A long extension spring helps a small servo to raise a drone's landing leg. This part anchors the spring's fixed end.

- It stands square on the inner face of a 3 mm sheet cheek, which has one 3.4 mm hole for it.
- The spring's hook, of 1 mm wire, must pull in a plane 28.5 mm from that face and stay there while the spring swings through about 90°.
- Pull: up to 20 N, square to the post.
- It must come off from outside the cheek when a spring or cheek is replaced.
- Outdoor use near water. 400 a year.

A small side load on a slender stand-off suits a turned bar, here 6 mm 6061-T6.

A groove 1.5 mm wide and 1 mm deep, with its middle 28.5 mm from the foot, keeps the 1 mm hook in its plane and lets it turn as the spring swings. The post runs on to 34 mm, so a full-diameter collar stands beyond the groove and the hook can't slip off the end.

The foot has an M3 thread 8 mm deep, for a screw from outside the cheek. That hollow foot is the most stressed section of the post: 20 N x 28.5 mm on 19.9 mm³ gives 29 MPa. The free end has a 0.5 mm chamfer.

The part in FreeCAD (millimetres):

```python
"""Spring post."""

import FreeCAD as App
import Part
from FreeCAD import Vector

SPACER_D = 6
SPACER_THREAD = 8
RETRACT_HALF = 38.5
SPRING_Y = -10
SPRING_POST_L = 34
HOOK_GROOVE = (1.5, 1)

r, root = SPACER_D / 2, SPACER_D / 2 - HOOK_GROOVE[1]
low, high = (RETRACT_HALF + SPRING_Y + s * HOOK_GROOVE[0] / 2 for s in (-1, 1))

post = Part.makeCylinder(r, SPRING_POST_L)
top_edge = [e for e in post.Edges if e.BoundBox.ZMin > SPRING_POST_L - 0.1]
post = post.makeChamfer(0.5, top_edge)

groove = Part.makeCylinder(r + 1, high - low, Vector(0, 0, low)).cut(
    Part.makeCylinder(root, high - low + 2, Vector(0, 0, low - 1))
)
thread_hole = Part.makeCylinder(1.5, SPACER_THREAD + 1, Vector(0, 0, -1))

result = post.cut(groove).cut(thread_hole)
Part.show(result)
```
